- Carries the pallet rack inside a sheet-steel cabinet, above its electrics.
- Datum: the cabinet's left outer face (x), its front (y, rearward) and the floor (z), in mm.
- The cabinet's inner faces are at x 1.9 and 483.1 and at y 1.9; the inside bends have a radius of 1.9. The rear is open.
- The rack is two upright plates, 9.5 thick, standing at z 436 on x 110.6 and 403.4. Each has M4 threads in its underside at y 33.5 and 333.5. An M4 screw through the cabinet's front sheet, at z 886, also holds each plate's front edge.
- Full rack: about 600 N (estimate), half of it at the rear.
- A light barrier, 20 wide, 12 high and 11 deep, with one M3 screw, looks straight up behind the rack. It needs an upright face at y 365, centred on x 320, z 421.
- Two switch leads with plugs rise at x 45, y 35 and at x 445, y 90.
- Wiring below reaches z 375. Yearly need: 300.
- The door's stay swings in through the front sheet at z 420 to 425, between x 378 and 473, and reaches y 53.

The rack's plates stand 75 and 104 mm away from the side walls, so the shelf has to carry them across a gap. It is DC01 steel, 1.9 mm thick, laser cut and folded, with flanges 25 deep on both sides and at the rear.

The side flanges are welded to the walls. The rear one is the beam under the rack's open end. With 150 N from each plate, the left wall bears 141 N; the flange alone, of 198 mm³, then sees 141 x 109/198 = 78 MPa, and the sheet above it helps. It also offers the light barrier its upright face.

The front edge has no flange: there the screws through the front sheet bear the rack's plates, and a flange would meet the door's stay. The edge stops 3.8 short of the front sheet, which clears the cabinet's inside bends.

Two holes of 24 pass the leads with their plugs. Four 4.5 holes through the sheet, at x 110.6 and 403.4 and y 33.5 and 333.5, take the rack's M4 screws from below. Without them each plate would be held only by the screw in its front edge, 450 above the shelf, and its foot could slide. The screws' heads, 4 high, end at z 430, which is 5 above the door's stay. The light barrier is held by an M3 thread through the rear flange, at x 320, z 421. The program draws the thread at its full 3; the hole is cut at 2.5 and tapped. The shelf is powder coated together with the cabinet.

CAD program (build123d, mm):

```python
"""Shelf. The brief's datum lies at x -500, y -1280, z 0 here."""

import math
from build123d import *

T = 1.9
CABINET_X = (-500, -15)
CABINET_Y = (-1280, -460)
RACK_BACK = -915
SHELF_WAYS = ((-455, -1245), (-55, -1190))
SHELF_Z = 436
RACK_SCREWS = ((-389.4, -96.6), (-1246.5, -946.5))  # in x and in y
PALLET_SENSOR_AT = (-180, 421)  # the light barrier's screw, in x and z
RIGHT = (1, 0, 0)
BACK = (0, 1, 0)
UP = (0, 0, 1)
ALONG, CUT = {"X": RIGHT, "Y": BACK, "Z": UP}, Mode.SUBTRACT


def about(centre, size):
    return centre - size / 2, centre + size / 2


def span(size):
    """A size lies about zero; a pair of ends is put in order."""
    return tuple(sorted(size)) if isinstance(size, (tuple, list)) else about(0, size)


def inset(ends, by):
    return span(ends)[0] + by, span(ends)[1] - by


def extent(ends):
    return span(ends)[1] - span(ends)[0]


def workplane(axis, at):
    """Sketches across X are drawn in y and z, across Y in x and z, across Z in x and y."""
    return {"X": Plane.YZ, "Y": Plane.XZ, "Z": Plane.XY}[axis].offset(-at if axis == "Y" else at)


def outline(points):
    """The sketch through corners (u, v) or (u, v, radius)."""
    corners, arcs = [Vector(*point[:2]) for point in points], []
    for k, (here, point) in enumerate(zip(corners, points)):
        if len(point) > 2 and point[2]:
            back, on = (corners[k - 1] - here).normalized(), (corners[(k + 1) % len(corners)] - here).normalized()
            half = math.radians(back.get_angle(on)) / 2
            leg, rise = point[2] / math.tan(half), point[2] / math.sin(half) - point[2]
            arcs.append([here + back * leg, here + (back + on).normalized() * rise, here + on * leg])
        else:
            arcs.append([here])
    edges = []
    for arc, following in zip(arcs, arcs[1:] + arcs[:1]):
        if len(arc) > 1:
            edges.append(Edge.make_three_point_arc(*arc))
        if (following[0] - arc[-1]).length > 1e-6:
            edges.append(Edge.make_line(arc[-1], following[0]))
    return Face(Wire(edges))


def prism(axis, points, along, mode=Mode.ADD):
    prisms(axis, [points], along, mode)


def prisms(axis, outlines, along, mode=Mode.ADD):
    """A pattern of sketches in one extrusion."""
    extrude([workplane(axis, span(along)[0]) * outline(points) for points in outlines], extent(along), dir=ALONG[axis], mode=mode)


def rounds(axis, d, along, centres=((0, 0),), mode=Mode.ADD):
    """Round bosses at centres in the sketch."""
    circles = [workplane(axis, span(along)[0]).location * Pos(*centre) * Face(Wire.make_circle(d / 2)) for centre in centres]
    extrude(circles, extent(along), dir=ALONG[axis], mode=mode)


def bores(axis, d, along, centres=((0, 0),)):
    rounds(axis, d, along, centres, CUT)


def band(path, t, radius=None):
    """The section of a sheet that lies to the left of a path (to the right if t is negative). A third number at a corner is its inside radius."""
    corners = [Vector(*point[:2]) for point in path]
    ways = [(b - a).normalized() for a, b in zip(corners, corners[1:])]
    near, far = [], []
    for here, point, before, after in zip(corners, path, ways[:1] + ways, ways + ways[-1:]):
        turn, mitre = before.cross(after).Z * t, Vector(UP).cross(before + after) / (1 + before.dot(after))
        inside = point[2] if len(point) > 2 else radius or abs(t)
        radii = (0, 0) if abs(turn) < 1e-9 else (inside + abs(t), inside) if turn > 0 else (inside, inside + abs(t))
        near.append((here.X, here.Y, radii[0]))
        far.append((here.X + mitre.X * t, here.Y + mitre.Y * t, radii[1]))
    return near + far[::-1]


def folded(axis, path, along, t=T, radius=None):
    prism(axis, band(path, t, radius), along)


def pan(axis, u, v, face, edges, t=T):
    """A sheet at face with flanges that reach to edges, for the low and high side of u and of v; None leaves one off."""
    names, sizes = [name for name in "XYZ" if name != axis], (span(u), span(v))
    sense = math.copysign(1, next(edge for edge in edges if edge is not None) - face)
    for k in (0, 1):
        (low, high), (first, last), others = sizes[k], edges[2 * k:2 * k + 2], edges[2 - 2 * k:4 - 2 * k]
        path = [(low, first)] * (first is not None) + [(low, face), (high, face)] + [(high, last)] * (last is not None)
        order = 1 if names[k] < axis else -1
        width = [end + way * (2 * t + 0.5) * (edge is not None) for end, way, edge in zip(sizes[1 - k], (1, -1), others)]
        folded(names[1 - k], [point[::order] for point in path], width, t * sense * order)


def screw_holes(piece):
    """Cuts the screw holes that HOLES lists for this piece; threads are drawn at their full diameter."""
    for kind in ("counterbore", "clear", "tapped"):
        if tools := [Solid.make_cylinder(d / 2, depth, Plane(mouth, z_dir=way)) for what, d, depth, mouth, way in HOLES[piece] if what == kind]:
            add(tools, mode=CUT)


HOLES = {"Shelf": [("clear", 4.5, T, (x, y, SHELF_Z - T), UP) for x in RACK_SCREWS[0] for y in RACK_SCREWS[1]]}
HOLES["Shelf"].append(("tapped", 3, T, (PALLET_SENSOR_AT[0], RACK_BACK - T, PALLET_SENSOR_AT[1]), BACK))  # M3, from a core hole of 2.5

with BuildPart() as shelf:
    pan("Z", inset(CABINET_X, T), (CABINET_Y[0] + 3 * T, RACK_BACK), SHELF_Z, (SHELF_Z - 25, SHELF_Z - 25, None, SHELF_Z - 25))
    bores("Z", 24, (SHELF_Z - T, SHELF_Z), SHELF_WAYS)
    screw_holes("Shelf")

result = shelf.part
```
